Inside a drone's body a 26 mm square processor module gives off up to 6 W, and this part takes that heat into an air stream that a small fan draws from nose to tail. Measured from the module's middle, two M2.5 threaded supports stand 23 mm to either side, across the stream, and end 1 mm above the module's top; a soft thermal pad fills that gap. There is room for 46 mm along the stream and about 20 mm above the supports, antenna plugs stand 34 mm to either side, and the air may be at 45 °C.

Six watts in moving air calls for fins that run with the stream, all with one cross-section. That is an extruded profile: 6063 extrudes well and conducts well, and the bar is simply sawn to 28 mm, slightly longer than the module, then drilled and anodised.

The base is 3 mm thick and 54 mm wide, to reach both supports and still stay clear of the antenna plugs. Seven fins, 1.4 mm thick, rise to 16 mm overall, with 4.1 mm of air between them. They span only 34.4 mm, so the screw heads at 23 mm have flat base around them.

Fins and base top give about 0.0063 m². At an assumed 30 W/m²K the sink runs 6 / (30 × 0.0063) = 32 K above the air, or 77 °C on the hottest day, which has to be tested with the real fan.

The part in CadQuery (millimetres):

```python
"""Heat sink."""

import cadquery as cq

CLEAR = {2.2: 2.5, 2.5: 2.9, 3: 3.4, 4: 4.3, 6: 6.6}
SINK_HOLES = [(0, -23), (0, 23)]
SINK_L, SINK_W, SINK_BASE, SINK_H, SINK_FINS, SINK_FIN_PITCH, SINK_FIN = 28, 54, 3, 16, 7, 5.5, 1.4

sink = (
    cq.Workplane("XY")
    .rect(SINK_L, SINK_W)
    .pushPoints(SINK_HOLES)
    .circle(CLEAR[2.5] / 2)
    .extrude(SINK_BASE)
    .rarray(1, SINK_FIN_PITCH, 1, SINK_FINS)
    .rect(SINK_L, SINK_FIN)
    .extrude(SINK_H)
)

result = sink
```
